- The leaning surface of a folding stadium seat, carried by two posts and nothing else. 60,000 a year.
- Posts: 22 mm square steel tube, 408 mm between centres. Datum: the middle of the bend below their straight upper part; the plugged tops are 276.5 mm up.
- It slides on from above. One screw per post stops it from riding up, 30 mm up on the rear face, through a 6 mm shoulder.
- A small folded cap is sewn over the top of each post. Its ridge starts 165 mm from the middle, 289 mm up, and falls 9 degrees outward; its sides slope at 25 degrees.
- A lean of 400 N pulls each post inward with about 510 N.
- A flat area 250 mm wide and 200 mm high must stay clear for printing.
- Sun and rain.

PVC-backed 600 denier polyester sheds rain and takes print. One die-cut blank makes the whole back: each end runs round its post and is lapped 20 mm on the rear of the panel, so no seam lies on the outside of the post. The pocket's front and rear walls share the post's 510 N, so that seam takes about half: 255 N over 281 mm, or 0.9 N/mm, which two rows of stitches carry.

The panel joins the pockets on the posts' centre plane, so a leaning back meets cloth 10 mm behind the steel's front. It spans from 8 to 289 mm up, with 7 mm hems at both edges, whose folds stand out another 2 mm. Between laps and hems, 290 x 267 mm stays clear for print.

The pockets' walls are cut to the caps' slopes and carry 8 mm allowances, turned in so that the caps can be sewn through them. These are relieved at the corners, where they would bunch.

A 6.5 mm hole in each pocket's rear wall passes the screw's shoulder, so that the screw tightens on metal and not on cloth.

The model, in CadQuery:

```python
"""Back canvas. One cloth: each end goes round an upright, and is lapped and sewn on behind. The panel between the pockets is hemmed."""

import cadquery as cq
from math import asin, atan2, cos, hypot, radians, sin, tan

TUBE, TUBE_R = 22, 2  # square tube of the posts
RAIL_X = 204
CLOTH = 1
HEM = 7
STITCH_GAP = 0.2
BACK_LOW, BACK_HIGH, SEAM_X, SEAM_R = 8, 289, 165, 5
SEAM_LAP, TAB_LAP, TAB_RELIEFS = 20, 8, ((12, 4), (1.5, 1.5))  # seam allowances of the pockets' sides and tops
BACK_SCREW_UP = 30
CLOTH_HOLE = 6.5
ROOF_RISE, ROOF_PITCH, ROOF_R = 9, 25, 2  # the gables that close the pockets
HEM_X = SEAM_X - 2


def tangent(a, b, lift=0):
    """The straight run from round a to round b, lifted to its left. A round is (u, v, radius), positive if passed clockwise."""
    way = atan2(b[1] - a[1], b[0] - a[0]) - asin((a[2] - b[2]) / hypot(b[0] - a[0], b[1] - a[1]))
    return [(u - sin(way) * (r + lift), v + cos(way) * (r + lift)) for u, v, r in (a, b)]


def band(workplane, rounds, near, far):
    """The section of a cloth that runs over the rounds, drawn on the workplane."""
    there, back = ([tangent(a, b, lift) for a, b in zip(rounds, rounds[1:])] for lift in (near, far))
    back = [(end, start) for start, end in reversed(back)]
    section = workplane.moveTo(*there[0][0]).lineTo(*there[0][1])
    for start, end in there[1:]:
        section = section.tangentArcPoint(start, relative=False).lineTo(*end)
    section = section.lineTo(*back[0][0]).lineTo(*back[0][1])
    for start, end in back[1:]:
        section = section.tangentArcPoint(start, relative=False).lineTo(*end)
    return section.close()


CORE = TUBE / 2 - TUBE_R
POCKET = [(SEAM_X - SEAM_LAP, STITCH_GAP, 0), (SEAM_X, SEAM_R + STITCH_GAP, -SEAM_R),
          *[(RAIL_X + i * CORE, j * CORE, TUBE_R) for i, j in ((-1, 1), (1, 1), (1, -1), (-1, -1))], (SEAM_X, -SEAM_R, -SEAM_R), (0, 0, 0)]
ROOF = cq.Location((SEAM_X, 0, BACK_HIGH), (0, 1, 0), ROOF_RISE)
EAVES = [(x, BACK_HIGH - (x - SEAM_X) * tan(radians(ROOF_RISE)) - (TUBE / 2 + 2 * CLOTH) * tan(radians(ROOF_PITCH))) for x in (RAIL_X - TUBE / 2, RAIL_X + CORE)]
REAR_SLOPE, FRONT_SLOPE = (
    cq.Plane(ROOF * cq.Location((0, 0, -ROOF_R), (1, 0, 0), way * ROOF_PITCH) * cq.Location((0, 0, ROOF_R)))
    for way in (-1, 1)
)


def roof(near, far):
    """The gable that closes a pocket; its ridge falls from the seam to the upright."""
    eave = -TUBE * tan(radians(ROOF_PITCH))
    rounds = [(y, z - ROOF_R, ROOF_R) for y, z in ((-TUBE, eave), (0, 0), (TUBE, eave))]
    gable = band(cq.Workplane("YZ"), rounds, near, far).extrude(3 * TUBE, both=True)
    return cq.Workplane(obj=gable.val().moved(ROOF))


def pocket_tab(start, end, slope):
    """A seam allowance: the top of one of the pocket's walls, turned in under the gable between two points of the wall."""
    out = cq.Vector(0, 0, 1).cross(end - start).normalized()
    fold = []
    for p in (start, end):
        foot = p - out * CLOTH
        rise = ((slope.origin - foot).dot(slope.zDir) - CLOTH) / slope.zDir.z
        fold.append(foot + cq.Vector(0, 0, rise))
    start, end = fold
    turn = out.getAngle(slope.zDir)
    edge = (CLOTH * cos(turn) - TAB_LAP * sin(turn), CLOTH * sin(turn) + TAB_LAP * cos(turn))
    tab = band(
        cq.Workplane(cq.Plane(start, out, end - start)),
        [(CLOTH, -TAB_LAP, 0), (0, 0, -CLOTH), (*edge, 0)], 0, -CLOTH,
    ).extrude((end - start).Length)
    # only the part on its own side of the ridge
    side = cq.Workplane(cq.Plane(slope.origin, slope.xDir, slope.yDir * slope.origin.y))
    return tab.intersect(side.rect(6 * TUBE, 6 * TUBE).extrude(2 * TUBE))


canvas = (
    band(cq.Workplane("XY", origin=(0, 0, BACK_LOW)), POCKET, 0, CLOTH)
    .extrude(BACK_HIGH - BACK_LOW)
    .cut(roof(CLOTH, TUBE))
    .cut(
        cq.Workplane("XZ")
        .polyline([(HEM_X, BACK_HIGH), *EAVES, (EAVES[-1][0], BACK_HIGH)])
        .close()
        .extrude(TUBE, both=True)
    )
)

slant, flat = TAB_RELIEFS
for n, slope, (before, after) in ((1, REAR_SLOPE, slant), (2, REAR_SLOPE, flat), (4, FRONT_SLOPE, flat), (5, FRONT_SLOPE, slant[::-1])):
    start, end = (cq.Vector(*p) for p in tangent(*POCKET[n:n + 2]))
    along = (end - start).normalized()
    canvas = canvas.union(pocket_tab(start + along * before, end - along * after, slope))

for edge, way in ((BACK_HIGH, 1), (BACK_LOW, -1)):
    hem = band(
        cq.Workplane("YZ", origin=(0, -CLOTH, 0)),
        [(0, edge - way * HEM, 0), (-CLOTH, edge, -way * CLOTH), (-STITCH_GAP, edge - way * HEM, 0)], 0, -way * CLOTH,
    ).extrude(HEM_X)
    canvas = canvas.union(hem)

screw_hole = cq.Workplane("XZ", origin=(RAIL_X, 0, BACK_SCREW_UP)).circle(CLOTH_HOLE / 2).extrude(-TUBE)
canvas = canvas.cut(screw_hole).mirror("YZ", union=True)

result = canvas
```
